We need the part that holds a rubber exhaust mount back while a pin pushes the rod's tip out through it. Take the datum on the face that the rubber rests on, directly under the tool's pivot; x runs toward the handles, y across, z up.

The rods are 8 to 13 mm thick with tips up to 18 mm across. They enter from the −x end and stand between x = −53 and −60, at y = 0. The push is up to 925 N downward. Only 8 mm of room exists below the datum face, and 65 mm across.

The part is carried by a 3 mm lever nose standing between y = −0.05 and −3.05, from x = −33 to −4.5, with its foot at z = 1.5. The foot is bevelled on the −y side to clear a 6 mm inside radius. Two 5.5 mm rivets pass across it at x = −20.5 and −7.5, z = 9.75. Make 20,000 a year, for damp, dirty use.

A flat plate fits the room below the rubber, and a tab bent up from it reaches the rivets. It is 4 mm C45, hardened and blackened.

The slot is 22 mm wide, so an 18 mm tip passes with 2 mm on each side. That leaves prongs 17 mm wide. The slot is 27 mm deep and ends at x = −43.5, which clears an 18 mm tip on the nearest rod, at x = −53, by 0.5 mm; a slot 23 mm deep would catch that tip by 3.5 mm. Sunk beads stiffen the plate and bring its depth to 5.4 mm.

One weak place is the 21 mm strip beside the tab's relief, which carries everything: 925 × 32 / 56 = 530 MPa in plain bending, and more with twist and the notch. The relief's corners therefore have 3.9 mm radii.

The other is the neck between slot and relief, which is 8.1 mm wide, where the 23 mm slot would leave 12.1 mm. Taken as only 7.5 mm, as if the relief's corner had no radius, it is bent by the −y prong's half of the push at 462 × 26.5 / 20 = 612 MPa, with twist on top. The plate is therefore tempered to about 40 HRC, where C45 yields near 1000 MPa.

The tab bends at 6 mm inside radius, 1.5 thicknesses, and ends 8.25 mm above the rivet centres. A progressive die embosses, trims and bends the plate. The rivet holes start only 1 mm above the bend, so they are drilled afterwards.

CAD program (FreeCAD, mm):

```python
"""Fork plate."""

import math

import FreeCAD as App
import Part
from FreeCAD import Vector

PLATE = 3
HUB_PLAY = 0.1
RIVET_PLAY = 0.1
STEP = (PLATE + HUB_PLAY) / 2  # from y = 0 to the middle of the lever's nose
FORK_TIP = -70.5
FORK_HALF = 28
WING_END = -31
FORK_T = 4  # 2.5 would yield at the tab under a full squeeze
SLOT_W, SLOT_END = 22, -43.5  # clears an 18 mm tip on the nearest rod, at x = -53, by 0.5
TAB_FRONT, TAB_REAR, TAB_CORNER = -27.5, -1, 7
TAB_R = 1.5 * FORK_T  # as tight as the steel bends
TAB_SEAT = STEP + PLATE / 2  # the tab lies flat on the nose, which therefore has no joggle
TAB_START = TAB_R - TAB_SEAT
RELIEF, RELIEF_W, RELIEF_R = 7, 8.5, 3.9
BEAD_W, BEAD_DEPTH = 8, 1.4  # as deep as the plate embosses
PRONG_Y = (FORK_HALF + SLOT_W / 2) / 2
BEADS = [(-52, PRONG_Y, 15), (-52, -PRONG_Y, 15), (-27, 15, 24)]  # x, y, length
FORK_RIVET_XS = (-20.5, -7.5)
FORK_RIVET_D = 5.5
NOSE_LIFT = 1.5  # the nose's foot is bevelled to reach down into the tab's bend
EDGE_DISTANCE = 1.5 * FORK_RIVET_D
FORK_RIVET_Z = NOSE_LIFT + EDGE_DISTANCE
TAB_HEIGHT = FORK_RIVET_Z + EDGE_DISTANCE


def rounded(corners):
    """A face from corners (x, y, radius)."""
    points = [Vector(x, y, 0) for x, y, _ in corners]
    count = len(points)
    starts, middles, ends = [], [], []
    for i, (_, _, radius) in enumerate(corners):
        point = points[i]
        back = (points[i - 1] - point).normalize()
        ahead = (points[(i + 1) % count] - point).normalize()
        half_angle = back.getAngle(ahead) / 2
        setback = radius / math.tan(half_angle)
        starts.append(point + back * setback)
        middles.append(point + (back + ahead).normalize() * (radius / math.sin(half_angle) - radius))
        ends.append(point + ahead * setback)
    edges = []
    for i, (_, _, radius) in enumerate(corners):
        if radius:
            edges.append(Part.Arc(starts[i], middles[i], ends[i]).toShape())
        edges.append(Part.LineSegment(ends[i], starts[(i + 1) % count]).toShape())
    return Part.Face(Part.Wire(edges))


def fork_outline(tab_edge, tab_corner):
    """Corners of the fork's plate, with the strip of the tab reaching to tab_edge."""
    return [(FORK_TIP, FORK_HALF, 2), (TAB_REAR - 13, FORK_HALF, 6), (TAB_REAR, RELIEF, 8),  # far rear corner
            (TAB_REAR, tab_edge, tab_corner), (TAB_FRONT, tab_edge, tab_corner), (TAB_FRONT, RELIEF, RELIEF_R),
            (TAB_FRONT - RELIEF_W, RELIEF, RELIEF_R), (WING_END, -FORK_HALF, 13), (FORK_TIP, -FORK_HALF, 2),
            (FORK_TIP, -SLOT_W / 2, 2), (SLOT_END, -SLOT_W / 2, 7), (SLOT_END, SLOT_W / 2, 7), (FORK_TIP, SLOT_W / 2, 2)]


def make_bead(length):
    """A bead along x, sunk from z = 0, with flanks at 45 degrees."""
    top, bottom = BEAD_W / 2, BEAD_W / 2 - BEAD_DEPTH
    reach = length / 2 - top
    section = Part.Face(Part.makePolygon([
        Vector(-reach, -top, 0),
        Vector(-reach, top, 0),
        Vector(-reach, bottom, -BEAD_DEPTH),
        Vector(-reach, -bottom, -BEAD_DEPTH),
        Vector(-reach, -top, 0),
    ]))
    middle = section.extrude(Vector(2 * reach, 0, 0))
    end = Part.makeCone(bottom, top, BEAD_DEPTH, Vector(0, 0, -BEAD_DEPTH), Vector(0, 0, 1), 180)
    right = end.rotated(Vector(0, 0, 0), Vector(0, 0, 1), -90).translated(Vector(reach, 0, 0))
    left = end.rotated(Vector(0, 0, 0), Vector(0, 0, 1), 90).translated(Vector(-reach, 0, 0))
    return middle.multiFuse([right, left]).removeSplitter()


plate = rounded(fork_outline(TAB_START, 0)).extrude(Vector(0, 0, -FORK_T))

bend_section = Part.Face(Part.makePolygon([
    Vector(TAB_FRONT, TAB_START, -FORK_T),
    Vector(TAB_REAR, TAB_START, -FORK_T),
    Vector(TAB_REAR, TAB_START, 0),
    Vector(TAB_FRONT, TAB_START, 0),
    Vector(TAB_FRONT, TAB_START, -FORK_T),
]))
bend = bend_section.revolve(Vector(0, TAB_START, TAB_R), Vector(-1, 0, 0), 90)

tab = Part.makeBox(
    TAB_REAR - TAB_FRONT, FORK_T, TAB_HEIGHT - TAB_R,
    Vector(TAB_FRONT, -TAB_SEAT - FORK_T, TAB_R),
)
top_corners = [
    edge for edge in tab.Edges
    if edge.BoundBox.ZMin > TAB_HEIGHT - 0.01 and edge.BoundBox.XLength < 0.01
]
tab = tab.makeFillet(TAB_CORNER, top_corners)

for x in FORK_RIVET_XS:
    rivet_hole = Part.makeCylinder(
        (FORK_RIVET_D + RIVET_PLAY) / 2, FORK_T,
        Vector(x, -TAB_SEAT, FORK_RIVET_Z), Vector(0, -1, 0),
    )
    tab = tab.cut(rivet_hole)

fork = plate.fuse(bend).fuse(tab).removeSplitter()

for x, y, length in BEADS:
    bead = make_bead(length).translated(Vector(x, y, 0))
    fork = fork.fuse(bead.translated(Vector(0, 0, -FORK_T))).cut(bead)

result = fork.removeSplitter()
Part.show(result)
```
